A robot's head tilts 20° up and 10° down, and must meet a hard stop 2° beyond each end; design the half that rides on the head, 120 a year. Seen from the tilt axis with the head upright, it mounts on the back of a 3 mm plate 35 mm ahead, which has 3.4 mm holes 15.5 mm to each side, 1 and 31 mm above the axis. The neck's half is a level steel tongue, 20 mm wide and 6 mm thick, whose underside is 14 mm above the axis and whose tip is 28 mm ahead of it. The block under the tongue has corners 13 mm ahead and 14 mm above and below. Bearing cheeks leave 21 mm free to each side. A hand leaning on the nodding head brings 13 N m, and a shove backward 10 N m.

Two separate jaws would be cantilevers in plastic. Here both are joined by side walls 9 mm thick, so each is a short bridge over a 22 mm slot, and the tongue passes with 1 mm on either side.

- **Faces:** the lower one slopes at 22° and the upper at 12°, so each lies flat on the tongue at its stop.
- **Reach:** the lower jaw ends 20 mm from the axis, because the block's corners swing at 19.1 mm. The upper one lies above the block and reaches in to 15 mm.
- **Strength:** the part's end slants from the lower jaw to the upper one, whose face so starts 16.1 mm ahead of the axis. At the nodding head's stop, the tongue lies on this face from 20.7 to 28 mm ahead of the axis. 13 N m at 24.4 mm is about 530 N. Over the slot that bends the jaw with 530 × 22 / 8 = 1.5 N m. Even at the tip's 7 mm thickness, and if only the 7.3 mm that the tongue touches carry it, this is 25 MPa, about half of what printed PA12 bears.
- **Fastening:** four 2.3 mm holes in the side walls take tapping screws through the plate.

Printed PA12 gives the sloped faces without machining, and is quieter against steel than metal.

The model, in OpenSCAD:

```openscad
// Tilt stop. Two jaws on the head plate, which the stop finger meets flat on; the origin is on the tilt axis.

$fn = 96;
eps = 0.01;

TILT_DEPTH = 48;
BARREL_FLAT = 14;
FINGER_T = 6;
FINGER_W = 20;
TILT_OVER = 2;
JAW_W = 40;
JAW_H = [15, 20];
JAW_T = [10, 7];
JAW_HOLES = [31, 30];
JAW_RISE = 16;
TILT_UP = 20;
TILT_DOWN = 10;
HEAD_PLATE_Y = 10;
HEAD_PLATE_T = 3;
HEAD_PLATE_BACK = HEAD_PLATE_Y + HEAD_PLATE_T;

// The four corners of a rectangle about x, y.
function grid(width, length, x = 0, y = 0) =
    [for (i = [-1, 1], j = [-1, 1]) [x + i * width / 2, y + j * length / 2]];

// A flat-bottomed hole towards +y, open at y = 0.
module bore(d, depth) {
    translate([0, -eps, 0])
        rotate([-90, 0, 0])
            cylinder(d = d, h = depth + eps);
}

JAW_SCREWS = grid(JAW_HOLES[0], JAW_HOLES[1], y = JAW_RISE);
CHEEK_L = TILT_DEPTH - HEAD_PLATE_BACK;

// A point at u in front of the tilt axis, on the lower (s = -1) or upper (s = 1) face.
function jaw_point(s, a, face, u, more) =
    [-u, face / cos(a) + s * (u * tan(a) + more)];

// The outline of both jaws' faces, thickened by that much at the plate and at their tips.
module jaws(foot, tip, heights, over = 0) {
    low = TILT_UP + TILT_OVER;
    high = TILT_DOWN + TILT_OVER;
    polygon([
        jaw_point(-1, low, BARREL_FLAT, CHEEK_L + over, foot),
        jaw_point(-1, low, BARREL_FLAT, CHEEK_L - heights[0], tip),
        jaw_point(1, high, BARREL_FLAT + FINGER_T, CHEEK_L - heights[1], tip),
        jaw_point(1, high, BARREL_FLAT + FINGER_T, CHEEK_L + over, foot)
    ]);
}

difference() {
    rotate([90, 0, 90])
        linear_extrude(JAW_W, center = true)
            jaws(JAW_T[0], JAW_T[1], JAW_H);

    rotate([90, 0, 90])
        linear_extrude(FINGER_W + 2, center = true)
            jaws(0, 0, [CHEEK_L, CHEEK_L], over = eps);

    for (p = JAW_SCREWS)
        translate([p[0], -CHEEK_L, p[1]])
            bore(2.3, 9);
}
```
